- Turns at 57 rpm and carries three nylon fingers that push 40 mm balls round a 38 mm radius, plus three coil springs that stir the heap.
- Datum: the plate behind it; depths run forward.
- Driven by a hub 11.5 mm round with flats 10 apart, at depths 9.8 to 16.9.
- A fixed post, 6.2 thick, ends at 19.3; a 9 mm washer screwed to it keeps the wheel on.
- Fingers: 7 wide, 3 thick, at depths 19 to 22, 120° apart, starting 5.2 from the axis, each with a 2.2 tapping screw at radius 12.5.
- Springs: 5 mm inside, pointing forward at radius 12, midway between the fingers.
- Balls come within 18 of the axis.
- A jam puts 0.9 N m on one finger.
- 3,000 a year.

The jam sets the design: 0.9 N m on one finger is 24 N at the ball, far out on a 7 mm strip. A small screw alone would work loose, so each finger lies in a groove 7.1 mm wide and 3 mm deep, running 11 mm from the washer's recess to the rim. Its walls see about 11 MPa at their ends, which ABS carries, and the screw only holds the finger down.

The wheel is 33 mm across, so balls clear it by 1.5 mm. It is moulded as a cup open to the rear, with walls of about 2 mm that follow the grooves. In the middle a boss has the socket for the hub's flats.

Each spring is wound onto a stud 5.3 mm thick and 7 mm long, 0.3 more than its coil, and grips without a screw. The washer sits in a 10.4 mm recess over a 6.7 mm hole, and stands 0.3 mm off the wheel; with 0.1 mm more at the hub's end, the wheel has 0.4 mm of end play.

The model, in FreeCAD:

```python
"""Pickup wheel. Each finger lies sunk in a groove that runs from the washer to the rim.

The wheel turns about y, which points to the rear. The plate behind it is at y = 6, so a depth d lies at y = 6 - d.
"""

import math

import FreeCAD as App
import Part
from FreeCAD import Vector

RIB = 2
DRAFT = 0.6
PILOT = {2.2: 1.75, 2.9: 2.3, 3.5: 2.8}
MAIN_POST_D = 7
HUB_D = 12
HUB_FLATS = 10
PICKUP_R, PICKUP_Y = 16.5, (-13, 4.5)
FINGER_ROOT, FINGER_W, FINGER_T, FINGER_SCREW_R, FINGER_ANGLES = 5.2, 7, 3, 12.5, (90, 210, 330)
STUD_R = 12
STUD_D = 5
STUD_GRIP = 0.3
STIRRERS = {"long": (150, 78), "medium": (270, 60), "short": (30, 44)}

ORIGIN = Vector(0, 0, 0)
AXIS = Vector(0, 1, 0)


def peg(d, a, b, draft=0, r=0, angle=90):
    """A round feature of diameter d at y = a; it narrows toward y = b by the draft.

    It stands at radius r and the given angle about the wheel's axis.
    """
    length = abs(b - a)
    base, direction = Vector(0, a, r), Vector(0, b - a, 0)
    if draft:
        shape = Part.makeCone(d / 2, d / 2 - length * math.tan(math.radians(draft)), length, base, direction)
    else:
        shape = Part.makeCylinder(d / 2, length, base, direction)
    return shape.rotated(ORIGIN, AXIS, 90 - angle)


def pilot(screw, mouth, end, r, angle):
    """The cored hole in which a tapping screw cuts its thread."""
    return peg(PILOT[screw] + 0.1, mouth, end, DRAFT, r, angle)


def turned(wire):
    """An outline in the YZ plane, revolved about y."""
    return Part.Face(wire).revolve(ORIGIN, AXIS, 360)


STUD_Y = PICKUP_Y[0] - FINGER_T


def hub_flats(grow, a, b):
    def section(y, offset):
        x, z = 8 + offset, HUB_FLATS / 2 + offset
        return Part.makePolygon([Vector(-x, y, -z), Vector(x, y, -z), Vector(x, y, z), Vector(-x, y, z), Vector(-x, y, -z)])

    narrow = grow - abs(b - a) * math.tan(math.radians(DRAFT))
    flats = Part.makeLoft([section(a, grow), section(b, narrow)], True, True)
    return peg(HUB_D - 0.5 + 2 * grow, a, b, DRAFT).common(flats)


def grooves(half, floor):
    slab = Part.makeBox(20, floor - STUD_Y + 1, 2 * half, Vector(0, STUD_Y - 1, -half))
    return [slab.rotated(ORIGIN, AXIS, -a) for a in FINGER_ANGLES]


front, back = PICKUP_Y
web = front + RIB
stud_angles = [a for a, _ in STIRRERS.values()]

# The body, with its front rim rounded
rim_radius = 0.8
corner = Vector(0, STUD_Y, PICKUP_R - 0.3)
rim_back = Vector(0, back, PICKUP_R)
come = Vector(0, 0, 1)
go = (rim_back - corner).normalize()
half_turn = come.getAngle(go) / 2
run = rim_radius * math.tan(half_turn)
arc_start = corner - come * run
arc_middle = corner + (go - come).normalize() * (rim_radius * (1 / math.cos(half_turn) - 1))
arc_end = corner + go * run
front_centre, back_centre = Vector(0, STUD_Y, 0), Vector(0, back, 0)
wheel = turned(Part.Wire([
    Part.LineSegment(front_centre, arc_start).toShape(),
    Part.Arc(arc_start, arc_middle, arc_end).toShape(),
    Part.LineSegment(arc_end, rim_back).toShape(),
    Part.LineSegment(rim_back, back_centre).toShape(),
    Part.LineSegment(back_centre, front_centre).toShape(),
]))

# The hollow at the back leaves a rib around each groove
hollow = turned(Part.makePolygon([
    Vector(0, back + 1, 0),
    Vector(0, back + 1, PICKUP_R - 1.8),
    Vector(0, STUD_Y + RIB, PICKUP_R - 2.15),
    Vector(0, STUD_Y + RIB, 8),
    Vector(0, web, 7.9),
    Vector(0, web, 0),
    Vector(0, back + 1, 0),
]))
hollow = hollow.cut(grooves(FINGER_W / 2 + RIB, web))
wheel = wheel.cut(hollow).removeSplitter()

# Finger grooves and the recess for the washer
wheel = wheel.cut(grooves(FINGER_W / 2 + 0.05, front) + [peg(2 * FINGER_ROOT, STUD_Y - 1, front, DRAFT)]).removeSplitter()

# Hub, screw bosses and stirrer studs
bosses = [peg(5.4, web, -4, 1, FINGER_SCREW_R, a) for a in FINGER_ANGLES]
wheel = wheel.fuse([peg(HUB_D + 3.4, web, -4, 1)] + bosses).removeSplitter()
studs = [peg(STUD_D + STUD_GRIP, STUD_Y, STUD_Y - 7, DRAFT, STUD_R, a) for a in stud_angles]
wheel = wheel.fuse(studs).removeSplitter()

# Hub socket and screw holes
wheel = wheel.cut([hub_flats(0.08, -3.8, web), peg(MAIN_POST_D - 0.3, front - 1, web + 1)]).removeSplitter()
holes = [pilot(2.2, front, -3, FINGER_SCREW_R, a) for a in FINGER_ANGLES]
holes += [peg(2.3, STUD_Y + RIB + 0.5, STUD_Y - 5, DRAFT, STUD_R, a) for a in stud_angles]
wheel = wheel.cut(holes).removeSplitter()

result = wheel
Part.show(result)
```
